A drone's rotor motor has to stand on the end of a 50 mm arm tube. Two clamp cheeks already grip the tube. This piece joins motor to cheeks, and the same piece turned over serves the motor below the arm.

Datum: arm axis and rotor axis; x runs outward.
- Cheeks: inner faces 34 mm apart, top edges 45 mm above the arm axis. They are 5 mm thick and end at x = 37. M5 screws pass through both at x = -8 and 18, 37 mm up. They must squeeze the tube before they squeeze this piece.
- The tube ends at x = 36.
- Motor: its underside is 58 mm up, with four M5 threads at ±20.5 mm both ways. The screws are 16 mm long.
- An end cap, 55.2 mm wide inside, is held by M4 screws from both sides at x = 45, 24 mm up.
- Thrust 370 N, torque 30 N m.
- 2,400 a year.

Thrust and torque have to reach the cheeks by a short path, so plate, tongue and cap lug are one piece, milled from a 6061 block on four sides.

The 5 mm plate rests on the cheeks' top edges. Below it a tongue hangs between them, 33.6 mm wide. That is 0.4 mm less than the gap, so the screws close the cheeks on the tube first. The tongue ends 6 mm above the tube. Four M5 screws share 370 N, but not evenly: the rotor axis is 8 mm from the inner pair and 18 mm from the outer, so the inner two take about 128 N each and the outer two 57 N. The torque, across the tongue's 33.6 mm, adds about 450 N along the arm to each. Together that is at most 465 N, or 33 MPa on an M5's 14.2 mm², which it carries easily.

Four posts, 13 mm across, lift the motor 8 mm off the plate. Its screws sit in counterbores from below and enter the motor by 8.5 mm. At 29 mm from the axis, 30 N m is about 260 N on each.

Past the tube's end the lug can drop lower, to 19 mm above the axis, where it takes the cap's screws. A 15 mm wide window through plate, tongue and lug removes metal from the middle.

CAD program (CadQuery, mm):

```python
"""Motor seat. Stands between the cheeks; four posts carry the motor, and a lug the cap."""

import cadquery as cq

CHEEK_X = (-33, 37)
CHEEK_IN = 17
CHEEK_OUT = 22
CHEEK_TOP = 45
CLAMP_GAP = 0.2
SEAT_HALF, SEAT_TOP, MOTOR_Z, MOTOR_HOLES = 27.4, 50, 58, 20.5
TONGUE_Z, CAP_LUG_Z, SEAT_WINDOW = 31, (19, 35), (-12, 45, -7.5, 7.5)
CAP_X = (38, 75)
CAP_W = 60
SMA_D = 6.35  # a 1/4-36 UNS thread, not used in this piece
PITCH = {2.5: 0.45, 3: 0.5, 4: 0.7, 5: 0.8, 6: 1, SMA_D: 25.4 / 36, 8: 1.25, 10: 1.5, 12: 1.75}
CORE = {2.5: 2.05, 3: 2.5, 4: 3.3, 5: 4.2, 6: 5, 8: 6.8, 10: 8.5, 12: 10.2}
CLEAR = {2.5: 2.9, 3: 3.4, 4: 4.5, 5: 5.5, 6: 6.6, 8: 9}


def panel(x0, x1, y0, y1, z0, z1, radius, corners="|Z"):
    return (
        cq.Workplane("XY", origin=((x0 + x1) / 2, (y0 + y1) / 2, z0))
        .rect(x1 - x0, y1 - y0)
        .extrude(z1 - z0)
        .edges(corners)
        .fillet(radius)
    )


def motor_cylinders(d, z, length):
    return (
        cq.Workplane("XY", origin=(0, 0, z))
        .rarray(2 * MOTOR_HOLES, 2 * MOTOR_HOLES, 2, 2)
        .circle(d / 2)
        .extrude(length)
    )


def tap(x, y, z, d, length):
    """The thread for a screw of that length, and the tap drill's run-out."""
    face = cq.Workplane("XZ", origin=(x, y, z))
    thread = face.circle(d / 2).extrude(length + 2 * PITCH[d])
    core = cq.Workplane("XZ", origin=(x, y, z)).circle(CORE[d] / 2).extrude(length + 4 * PITCH[d])
    return thread.union(core)


MOTOR_SEAT_Z = CHEEK_TOP + 5.5

tongue, lug = CHEEK_IN - CLAMP_GAP, (CAP_X[0], 50)

cheek_holes = (
    cq.Workplane("XZ", origin=(0, CHEEK_OUT, 0))
    .pushPoints([(-8, 37), (18, 37)])
    .circle(5 / 2)
    .extrude(2 * CHEEK_OUT)
)
cap_hole = tap(45, CAP_W / 2 - 0.1, 24, 4, 10)

mount = (
    panel(-SEAT_HALF, CHEEK_X[1], -SEAT_HALF, SEAT_HALF, CHEEK_TOP, SEAT_TOP, 6)
    .union(motor_cylinders(13, SEAT_TOP, MOTOR_Z - SEAT_TOP))
    .union(panel(-15, lug[0], -tongue, tongue, TONGUE_Z, CHEEK_TOP, 2, "|Z and <X"))
    .union(panel(*lug, -SEAT_HALF, SEAT_HALF, *CAP_LUG_Z, 1))
    .cut(panel(*SEAT_WINDOW, CAP_LUG_Z[0], SEAT_TOP, 5))
    .cut(motor_cylinders(CLEAR[5], MOTOR_SEAT_Z, 9))
    .cut(motor_cylinders(9, MOTOR_SEAT_Z, -CHEEK_TOP))
    .cut(cheek_holes)
    .cut(cap_hole)
    .cut(cap_hole.mirror("XZ"))
)

result = mount
```
